Air that enters an unmanned helicopter's body leaves through an opening low on its rear left side. The opening needs a grille that finishes its edge and gives a tidy outside.

Coordinates are in mm: x forward from the rotor axis, y left, z up from the ground.
- The opening, seen from the side, has its corners at x/z -545/324, -440/298, -412/288, -412/303, -454/324 and -545/335, with 4 mm radii.
- The skin is 1.6 mm thick and slopes. Its section follows a line through y/z 40/316 and 64/344 at x = -540, and through 49/290 and 76/330 at x = -440. Below z = 327 and z = 304 respectively, it leaves that line and rounds off into the belly.
- The grille must find its own place in the opening.
- No thin edges that chip in handling.
- Sun, dust, -5 to +40 °C.
- 20 a year.

The skin curves and twists along the opening, so any flat grille would gap. Printing in PA12 powder follows that surface without a tool.

An outer flange about 2.7 mm thick lies on the skin, with 0.15 mm left under it for adhesive. It covers the cut edge all round and runs 80 mm past the opening at the rear. A collar inside the flange enters the opening with 0.5 mm of room all round and places the part while the glue sets.

Six slots, each 16 mm wide, let the air through. The 6 mm bars between them reach 9 mm inward, so from an angle they hide the inside.

Where the flange and collar would run out to nothing along the bottom, both are cut upright. This leaves a blunt edge that survives depowdering, painting and handling.

The flange's cut bends inward through x/y -490/44, so that the flange laps about 3 mm over the skin below the opening. A straight cut would pass there at y = 48: from about x = -520 to -460 the flange would end up to 1 mm short of the opening's lower edge, which would stay bare and unglued. The collar's cut does stay straight, as 4 mm further in the collar would end in a thin edge.

CAD program (FreeCAD, mm):

```python
"""Left vent."""

import math
import FreeCAD as App
import Part
from FreeCAD import Vector

Y = Vector(0, 1, 0)
Z = Vector(0, 0, 1)
GLUE = 0.1  # bond line
TAIL_Z = 378


def outline(points, radius=0.0, plane=App.Placement()):
    """A closed face through (u, v) or (u, v, corner radius)."""
    p, edges, ends = [plane.multVec(Vector(q[0], q[1], 0)) for q in points], [], []
    for i, q in enumerate(points):
        r = q[2] if len(q) > 2 else radius
        a, b = (p[i - 1] - p[i]).normalize(), (p[(i + 1) % len(p)] - p[i]).normalize()
        half = math.acos(max(-1, min(1, a.dot(b)))) / 2
        ends.append((p[i] + a * (r / math.tan(half)), p[i] + b * (r / math.tan(half))))
        edges.append([Part.Arc(ends[i][0], p[i] + (a + b).normalize() * (r / math.sin(half) - r), ends[i][1]).toShape()] if r else [])
    for i, (start, _) in enumerate(ends):
        if (start - ends[i - 1][1]).Length > 1e-6:
            edges[i] = [Part.LineSegment(ends[i - 1][1], start).toShape(), *edges[i]]
    return Part.Face(Part.Wire([e for pair in edges for e in pair]))


def side_plane(y=0.0):
    """For sketches in (x, z)."""
    return App.Placement(Vector(0, y, 0), App.Rotation(Vector(1, 0, 0), 90))


def prism(face, way, length):
    return face.extrude(way * length)


def block(x0, x1, y0, y1, z0, z1):
    return Part.makeBox(x1 - x0, y1 - y0, z1 - z0, Vector(x0, y0, z0))


WALL = 1.6
SKIN_ROWS = [
    (-1262, 346, (7, 347), (16, 351), (17, 368), (17, 378), (16, 399), (10, 402), (5, 403), 404),
    (-1200, 344, (10, 345), (22, 350), (23, 368), (23, 380), (21, 402), (13, 405), (6, 406), 407),
    (-1100, 342, (13, 343), (27, 349), (28, 368), (28, 382), (26, 405), (16, 408), (8, 409), 410),
    (-1020, 340, (15, 341), (30, 348), (31, 368), (31, 384), (28, 409), (17, 413), (9, 414), 415),
    (-800, 335, (24, 337), (41, 346), (42, 374), (42, 394), (39, 426), (24, 439), (12, 441), 442),
    (-650, 331, (32, 334), (53, 346), (54, 384), (54, 408), (50, 442), (32, 459), (16, 462), 463),
    (-540, 313, (40, 316), (64, 344), (65, 392), (65, 420), (60, 456), (39, 472), (19, 475), 476),
    (-440, 286, (49, 290), (76, 330), (77, 402), (77, 430), (71, 468), (46, 482), (23, 485), 486),
    (-375, 256, (55, 260), (85, 297), (86, 412), (86, 440), (80, 479), (52, 488), (26, 490), 491),
    (-330, 231, (60, 235), (92, 270), (93, 410), (101, 434), (94, 484), (58, 491), (29, 493), 494),
    (-240, 196, (70, 201), (105, 232), (107, 396), (128, 418), (120, 491), (66, 499), (33, 501), 502),
    (-110, 143, (81, 149), (123, 205), (125, 380), (151, 403), (141, 496), (72, 503), (38, 505), 506),
    (0, 102, (89, 108), (136, 184), (138, 364), (163, 387), (151, 496), (76, 504), (42, 506), 507),
    (90, 127, (93, 133), (142, 168), (144, 351), (169, 373), (156, 493), (80, 502), (46, 504), 505),
    (180, 164, (94, 169), (143, 183), (145, 338), (168, 360), (155, 482), (88, 492), (52, 495), 497),
    (250, 188, (92, 192), (140, 199), (142, 328), (162, 350), (149, 457), (92, 469), (60, 486), 489),
    (310, 205, (86, 208), (132, 212), (134, 318), (152, 338), (139, 423), (93, 435), (66, 480), 484),
    (365, 209, (78, 212), (121, 216), (123, 308), (139, 327), (128, 391), (95, 401), (75, 467), 478),
    (420, 210, (68, 213), (107, 217), (109, 295), (123, 313), (113, 361), (89, 369), (73, 413), 438),
    (463, 210, (60, 213), (95, 217), (97, 264), (110, 281), (101, 338), (80, 346), (67, 377), 401),
    (500, 210, (53, 213), (86, 217), (90, 228), (98, 237), (90, 318), (71, 326), (59, 349), 369),
    (560, 210, (44, 213), (74, 217), (77, 227), (78, 237), (72, 285), (56, 293), (43, 307), 318),
    (610, 210, (35, 213), (59, 217), (61, 226), (61, 235), (55, 259), (40, 266), (28, 271), 274),
    (630, 211, (31, 213), (51, 216), (53, 224), (53, 232), (49, 248), (35, 252), (22, 254), 255),
]
SKIN_BLENDS = (26, 12, 16, 9, 26, 16, 18)  # how far each corner's blend runs along its two panels
SKIN_STATIONS = [*range(-1262, -660, 40), -626, -594, -566, *range(-540, -290, 20), -276, *range(-250, 240, 30), 256, 278, *range(296, 620, 16), 630]


def bisect(xs, x):
    """How many of the sorted xs are at or below x."""
    return sum(1 for v in xs if v <= x)


def faired(xs, values, x):
    """The value at x on a fair curve through the rows, which never overshoots them."""
    k = min(max(bisect(xs, x) - 1, 0), len(xs) - 2)
    rate = lambda i: (values[i + 1] - values[i]) / (xs[i + 1] - xs[i])
    slope = lambda i: rate(0) if i == 0 else rate(i - 1) if i == len(xs) - 1 else 2 * rate(i - 1) * rate(i) / (rate(i - 1) + rate(i)) if rate(i - 1) * rate(i) > 0 else 0
    h = xs[k + 1] - xs[k]
    t = (x - xs[k]) / h
    return (1 + 2 * t) * (1 - t) ** 2 * values[k] + t * (1 - t) ** 2 * h * slope(k) + t * t * (3 - 2 * t) * values[k + 1] + t * t * (t - 1) * h * slope(k + 1)


def skin_corners(x):
    """Keel, then the start, corner and end of each blend, then roof, as y + iz."""
    xs = [r[0] for r in SKIN_ROWS]
    rows = [((0, r[1]), *r[2:-1], (0, r[-1])) for r in SKIN_ROWS]
    p = [complex(*(faired(xs, [r[i][j] for r in rows], x) for j in (0, 1))) for i in range(9)]
    toward = lambda a, b, reach: a + (b - a) / abs(b - a) / math.hypot(1 / reach, 2.2 / abs(b - a))
    return [p[0], *(q for i, reach in enumerate(SKIN_BLENDS, 1) for q in (toward(p[i], p[i - 1], reach), p[i], toward(p[i], p[i + 1], reach))), p[8]]


def bezier(points):
    curve = Part.BezierCurve()
    curve.setPoles(points)
    return curve.toShape()


def skin_edges(x, depth=0.0, seam=0.0):
    """The left half section at x, lying depth under the skin and ending at y = seam."""
    p, ahead = skin_corners(x), skin_corners(x + 0.01)
    out = []
    for i, q in enumerate(p):
        ways = [(b - a) / abs(b - a) * 1j for a, b in zip(p[max(i - 1, 0):i + 1], p[max(i, 1):i + 2])]
        n = sum(ways) / abs(sum(ways))
        lean = ((ahead[i] - q) * n.conjugate()).real / 0.01
        out.append(q + n * depth * math.hypot(1, lean) / (n * ways[0].conjugate()).real)
    for end, nxt in ((0, 1), (-1, -2)):
        out[end] += (out[nxt] - out[end]) * (seam - out[end].real) / (out[nxt] - out[end]).real
    v = [Vector(x, q.real, q.imag) for q in out]
    return [e for i in range(0, len(v) - 1, 3) for e in (Part.LineSegment(v[i], v[i + 1]).toShape(), *([bezier(v[i + 1:i + 4])] if i + 3 < len(v) else []))]


def join(a, b):
    """A straight edge between two vertices."""
    return Part.LineSegment(a.Point, b.Point).toShape()


def stations(x, reach):
    return SKIN_STATIONS[max(bisect(SKIN_STATIONS, x - reach) - 3, 0):bisect(SKIN_STATIONS, x + reach) + 3]


def skin(depth, middle, reach, seam=-2.0):
    """The left half of the body as a solid, depth under the skin, as far as reach from x = middle."""
    wires = []
    for x in stations(middle, reach):
        edges = skin_edges(x, depth, seam)
        wires.append(Part.Wire([*edges, join(edges[-1].Vertexes[-1], edges[0].Vertexes[0])]))
    return Part.makeLoft(wires, True, False, False, 8)


def skin_layer(outer, inner, middle, reach, seam=0.0):
    """What lies between two depths under the left half of the skin."""
    wires = []
    for x in stations(middle, reach):
        a, b = skin_edges(x, outer, seam), skin_edges(x, inner, seam)
        wires.append(Part.Wire([*a, join(a[-1].Vertexes[-1], b[-1].Vertexes[-1]), *b[::-1], join(b[0].Vertexes[0], a[0].Vertexes[0])]))
    return Part.makeLoft(wires, True, False, False, 8)


VENT_EDGE = [(-625, 337, 3), (-545, 317, 90), (-440, 291, 90), (-402, 273, 5), (-402, 305, 20), (-452, 330, 60), (-530, 341, 90), (-625, 344, 3)]
VENT_WINDOW = [(-545, 324), (-440, 298), (-412, 288), (-412, 303), (-454, 324), (-545, 335)]
VENT_FOOT = [(-630, 45), (-595, 39), (-490, 44), (-397, 56)]  # in plan: the lower edges of flange and collar are cut upright, and so end in a land
VENT_COLLAR_FOOT = [(-630, 45), (-595, 39), (-397, 56)]  # without the flange's bend, which laps it over the skin below the window
VENT_SLOTS, VENT_X, VENT_PITCH, VENT_DEPTH = 6, -542, 22, 9


def make_vent():
    layer = skin_layer(-2.8, -1.5 * GLUE, -513, 112)
    window = lambda inset: prism(outline(VENT_WINDOW, 4, side_plane(20)).makeOffset2D(-inset), Y, 100)
    foot = lambda line: prism(outline([*line, (line[-1][0], 0), (line[0][0], 0)]), Z, TAIL_Z)
    inside = skin(WALL, -480, 70).translated(Vector(0, -VENT_DEPTH, 0))
    below = foot(VENT_COLLAR_FOOT).translated(Vector(0, 1 - VENT_DEPTH, 0))
    collar = skin(-1, -480, 70).common(window(0.5).cut(inside).cut(below))
    vent = layer.common(prism(outline(VENT_EDGE, plane=side_plane(20)), Y, 100))
    vent = vent.cut(foot(VENT_FOOT))
    vent = vent.fuse(collar)  # locates it in the window
    for x in range(VENT_X, VENT_X + VENT_SLOTS * VENT_PITCH, VENT_PITCH):
        vent = vent.cut(window(2.5).common(block(x, x + VENT_PITCH - 6, 0, 130, 250, 350)))
    return vent.removeSplitter()


result = make_vent()
Part.show(result)
```
